- The small hand of a dial indicator, which shows how many turns the main hand has made.
- Datum: its own axis, and its rear face.
- Fixed to a brass hub: a 1.4 mm pipe passes through it, with a 2.2 mm head in front and a 2.2 mm bead formed behind.
- Reads against engraved ticks 0.15 mm wide, from 3.1 to 4.0 mm radius, 30.6 degrees apart. The dial's face is 0.6 mm behind the datum.
- The main hand's hub, a pipe 1.4 mm across, stands 5.5 mm from the axis. The main hand sweeps 0.9 mm in front of the datum.
- Must stand out against a white dial.
- Turns about once over the full stroke, driven by a very light gear train.
- 10,000 a year.

The length is bounded on both sides: the ticks end at 4.0 mm, and the main hand's pipe begins at 5.5 - 0.7 = 4.8 mm. I stop at 4.0, so the tip reaches the end of each tick and passes the pipe with 0.8 mm to spare.

The blade's taper is drawn from 0.9 mm at the axis, so it is 0.74 mm wide where it leaves the disc and 0.3 at the tip, fine enough to point at one tick and wide enough to see. Around the axis it widens to a 2.2 mm disc, the same size as the hub's head and bead, so they grip it fully. The 1.5 mm hole goes easily over the pipe.

It is stamped flat from 0.2 mm aluminium 5052 and painted black. That is light for the train, needs no bends, and leaves 0.7 mm below the main hand for the hub's head.

CAD program (FreeCAD, mm):

```python
"""Short hand."""

import FreeCAD as App
import Part
from FreeCAD import Vector

HAND_T, HAND_TIP_W, HAND_ROOT_W = 0.2, 0.3, 0.9
SHORT_L = 4
SHORT_BOSS = 2.2
HAND_HOLE = 1.5
length = SHORT_L
boss = SHORT_BOSS

outline = Part.makePolygon([
    Vector(0, -HAND_ROOT_W / 2, 0),
    Vector(length, -HAND_TIP_W / 2, 0),
    Vector(length, HAND_TIP_W / 2, 0),
    Vector(0, HAND_ROOT_W / 2, 0),
    Vector(0, -HAND_ROOT_W / 2, 0),
])
blade = Part.Face(outline).extrude(Vector(0, 0, HAND_T))

result = (
    Part.makeCylinder(boss / 2, HAND_T)
    .fuse(blade)
    .cut(Part.makeCylinder(HAND_HOLE / 2, HAND_T))
    .removeSplitter()
)

Part.show(result)
```
